- The removable right-hand wall of a field robot's roof, with the operator's switches.
- Datum: the robot's mid-length; heights from the ground.
- Below: M6 nuts in a frame rail at height 1,531 mm, x = 0, ±310, ±620 and ±803. The wall must reach down to 1,503 mm.
- The end frames behind it are vertical up to 1,645 mm, then slope in, at 50° from the horizontal, to the deck's edge at 1,795 mm. M6 nuts at x = ±803: height 1,624 mm, and 48 and 138 mm down the slope.
- The roof's lip covers the slope from about 3 to 14 mm below the deck's edge. M6 nuts 23 mm down, at x = 0, ±205, ±670.
- End faces of the roof: x = ±829.5.
- Seven 22 mm fittings, 70 mm apart, 96 mm down the slope, on a separate panel 500 × 174 mm. Its lower M6 screws are 173 mm down, at x = 0, ±205.
- The rail's frame and the roof's top, with its lip and the nuts under it, are welded: expect 1.5 mm of scatter.
- Rain; 20 a year.

The wall follows the end frames with a single 40° fold, so it is one laser-cut sheet of 2 mm 5052, 1,659 mm long. With no joint at the fold there is nothing there to seal.

The upper edge stops 5 mm short of the deck's edge. The cover is pushed up its slope until the roof's lip laps about 9 mm over it, and rain runs from lip to cover. The lower flange is 142 mm high.

The eighteen fixing holes are 9 mm for M6 screws, which gives 1.5 mm of float every way. Flanged heads of 13.6 mm still cover them.

The window for the switches is 470 × 76 mm. Seven fittings at 70 mm span 442 mm over their barrels, and the nuts behind need a little more. Below it, three 8.7 mm holes take pressed-in M6 nuts for the panel's lower screws.

The part in CadQuery (millimetres):

```python
"""Right side cover. Origin: mid-length, on the outer corner of the fold, 1,645 mm above the ground; x along the robot, y outward, z up."""

import math
import cadquery as cq


def sin(angle):
    return math.sin(math.radians(angle))


def cos(angle):
    return math.cos(math.radians(angle))


def tan(angle):
    return math.tan(math.radians(angle))


def both(*points):
    """Each point and its mirror image in x."""
    return [(side * x, y) for x, y in points for side in ((1, -1) if x else (1,))]


CLINCH = {4: (5.4, 7.9, 2), 5: (6.4, 8.7, 2), 6: (8.7, 11, 4)}  # self-clinching nuts: hole, body, height
RIVET_NUT_HEAD = 1.5
BEND_R = {1.2: 1.5, 2: 2, 2.5: 3, 3: 4, 4: 5, 5: 6.5}  # inside radius for each sheet
SKIN = 2
SKIN_FLOAT = 1.5  # each way, between the roof's covers and what they are screwed to
WHEELBASE = 1350
FRAME_Z = 1505
RAIL_X = 131  # from the leg's middle to the rails that it bolts to
RAIL_W = 40
END_RAIL_X = WHEELBASE / 2 + RAIL_X
SIDE_RAIL_L = 2 * END_RAIL_X + RAIL_W
ROOF_X = SIDE_RAIL_L / 2 + RIVET_NUT_HEAD + SKIN
SKIRT_Z, KNEE_Z, DECK_Z, SLOPE = 1503, 1645, 1795, 50
COVER_HOLE = 6 + 2 * SKIN_FLOAT
COVER_TUCK = 5
RISE = DECK_Z - KNEE_Z
# y runs down each face
SKIRT_FACE = cq.Plane(origin=(0, 0, 0), xDir=(1, 0, 0), normal=(0, 1, 0))
SLOPE_FACE = cq.Plane(origin=(0, -RISE / tan(SLOPE), RISE), xDir=(1, 0, 0), normal=(0, sin(SLOPE), cos(SLOPE)))
SCREW_ROW, CORNER_SCREW_X = 26, 803
RAIL_ROW = KNEE_Z - FRAME_Z - SCREW_ROW
SKIRT_SCREWS = both(*[(310 * k, RAIL_ROW) for k in range(3)], (CORNER_SCREW_X, RAIL_ROW), (CORNER_SCREW_X, 21))
CORNER_SCREWS = both((CORNER_SCREW_X, 48), (CORNER_SCREW_X, 138))
EAVE_ROW, SWITCH_SCREW_X = 23, 205
EAVE_SCREWS = both((670, EAVE_ROW))
EAVE_MIDDLE = both((0, EAVE_ROW), (SWITCH_SCREW_X, EAVE_ROW))
SWITCH_LINE, SWITCH_WINDOW = 96, (470, 76)
SWITCH_SCREWS = both((0, 173), (SWITCH_SCREW_X, 173))

slope = RISE / sin(SLOPE) - COVER_TUCK
top_y, top_z = -slope * cos(SLOPE), slope * sin(SLOPE)
inner_corner = (-SKIN, -SKIN * tan((90 - SLOPE) / 2))

# The folded sheet, with its bend radii
cover = (
    cq.Workplane("YZ")
    .polyline([
        (0, SKIRT_Z - KNEE_Z),
        (0, 0),
        (top_y, top_z),
        (top_y - SKIN * sin(SLOPE), top_z - SKIN * cos(SLOPE)),
        inner_corner,
        (-SKIN, SKIRT_Z - KNEE_Z),
    ])
    .close()
    .extrude(ROOF_X, both=True)
)
cover = cover.edges("|X").edges(cq.selectors.NearestToPointSelector((0, *inner_corner))).fillet(BEND_R[SKIN])
cover = cover.edges("|X").edges(cq.selectors.NearestToPointSelector((0, 0, 0))).fillet(BEND_R[SKIN] + SKIN)

# Screw holes
cover = cover.copyWorkplane(cq.Workplane(SKIRT_FACE)).pushPoints(SKIRT_SCREWS).hole(COVER_HOLE)
cover = (
    cover.copyWorkplane(cq.Workplane(SLOPE_FACE))
    .pushPoints(CORNER_SCREWS + EAVE_SCREWS + EAVE_MIDDLE)
    .hole(COVER_HOLE)
)
cover = cover.copyWorkplane(cq.Workplane(SLOPE_FACE)).pushPoints(SWITCH_SCREWS).hole(CLINCH[6][0])

# Switch window
window = cq.Sketch().rect(*SWITCH_WINDOW).vertices().fillet(8)
cover = (
    cover.copyWorkplane(cq.Workplane(SLOPE_FACE))
    .center(0, SWITCH_LINE)
    .placeSketch(window)
    .cutBlind(-2 * SKIN)
)

result = cover
```
